- Base of a drawer that carries a plate nest and a film table in and out of a heat sealer; 300 a year.
- Datum: x = 0 on the centre line, y back from the machine's front, drawer shut.
- Below: two rails at x = ±28, y = 45 to 320, with M3 screw holes every 25 mm either side of y = 182.5. Door bracket, M4 at (±30, 28). Drive nut's block, M4 threads at (±12, 318).
- Above: nest and film table, which ends at y = 320, both held from below by M3 at x = ±12, y = 52, 132, 212 and 292. Shutter, M3 at (±40, 167.5). Hose tie at (41, 329).
- The rear edge stops against a plate at y = 338. The door bracket's upright ends at y = 11, and the inside of its bend at y = 14. The drawer passes an opening 101 wide.
- Load: 260 N down, spread over y = 36.5 to 147.5, above fixed rail carriages 45 mm long and 27 wide at y = 92, their tops 3 mm below the underside.
- Spills and ethanol wipes.

A flat plate does this job, since its neighbours bolt to its top or underside. I laser-cut it from 6 mm 6061, drill and tap it, and anodise it against spills.

It runs from y = 14, behind the door bracket, to 338, where its rear edge is the drawer's stop. At 96 wide it passes the opening with 2.5 mm each side.

The load overhangs the carriages by 33 mm at each end. That part carries 77 N at a mean arm of 16.4 mm, so the stress is 77 × 16.4 / (96 × 6² / 6) = 2.2 MPa, even without the rails' help. The 6 mm also gives the M3 and M4 screws enough thread without nuts.

Five screws hold each rail, at its middle, near its ends and 50 mm either side of the middle. The drive block's two screws are countersunk from above, because the film table lies partly over them.

The screws that hold nest and film table at y = 132 and 212 pass over the carriages, whose inner edges cap heads would overlap by 0.25 mm. An M3 cap head is 3 mm high and would leave no clearance in the 3 mm gap, so I use button heads, which are 1.65 mm high and leave 1.35 mm. All eight screws of nest and film table are the same, so that no cap head gets into the wrong hole.

The model, in build123d:

```python
"""Tray."""

from build123d import *

SHEET, PLATE, THICK = 1.5, 6, 10  # steel panels, thin and thick aluminium plate
CLEAR = {3: 3.4, 4: 4.5, 5: 5.5}
BEZEL_T = 12
HINGE_T = 4
HINGE_Y = BEZEL_T + SHEET
WELL_Y = HINGE_Y + HINGE_T
PRESS_Y, TRAVEL = 92, 160  # middle of nest and platen; stroke of the drawer
DECK_BACK = PRESS_Y + 61
RAIL_X = 28
RAIL_Y = 182.5
RAIL_PITCH = 25
RAIL_SCREW_Y = [RAIL_Y + k * RAIL_PITCH for k in (-5, -2, 0, 2, 5)]
TRAY_W = 96
TRAY_FRONT = 14
TRAY_BACK = 338
NEST_SCREWS = [(x, y) for x in (-12, 12) for y in (-40, 40)]
SHUTTER_Y = WELL_Y + TRAVEL
SHUTTER_SCREWS = [(-40, -10), (40, -10)]
TABLE_Y = PRESS_Y + TRAVEL
HOSE_TIE = (41, 329)
BRACKET_SCREWS = [(-30, 28), (30, 28)]
NUT_Y = DECK_BACK + TRAVEL + THICK
NUT_BLOCK_SCREW_X = (-12, 12)
SIDES = (-1, 1)
HIGH = (Align.CENTER, Align.CENTER, Align.MAX)


def slab(w, h, t, r=0, at=(0, 0), z=0, mode=Mode.ADD):
    """A rectangle with corners of radius r, extruded up from z."""
    with BuildSketch(Plane((*at, z))) as outline:
        RectangleRounded(w, h, r) if r else Rectangle(w, h)
    extrude(outline.sketch, t, mode=mode)


def holes(d, points):
    """Through holes along z."""
    with Locations(*points):
        Cylinder(d / 2, 500, mode=Mode.SUBTRACT)


def bores(d, depth, places):
    with Locations(*places):
        Cylinder(d / 2, depth, align=HIGH, mode=Mode.SUBTRACT)


def sinks(m, places, deeper=0):
    """Clearance holes, countersunk for ISO 10642."""
    bores(CLEAR[m], THICK, places)
    with Locations(*places):
        Cone(0, 1.12 * m + deeper, 1.12 * m + deeper, align=HIGH, mode=Mode.SUBTRACT)


with BuildPart() as tray:
    slab(TRAY_W, TRAY_BACK - TRAY_FRONT, PLATE, 3, at=(0, (TRAY_BACK + TRAY_FRONT) / 2))
    holes(3, [(s * RAIL_X, y) for s in SIDES for y in RAIL_SCREW_Y])
    holes(3, [(x, y + SHUTTER_Y) for x, y in SHUTTER_SCREWS])
    holes(4, BRACKET_SCREWS)
    holes(CLEAR[5], [HOSE_TIE])
    holes(CLEAR[3], [(x, y + middle) for middle in (PRESS_Y, TABLE_Y) for x, y in NEST_SCREWS])  # for button heads, which clear the carriages
    sinks(4, [(x, NUT_Y - THICK / 2, PLATE) for x in NUT_BLOCK_SCREW_X])

result = tray.part
```
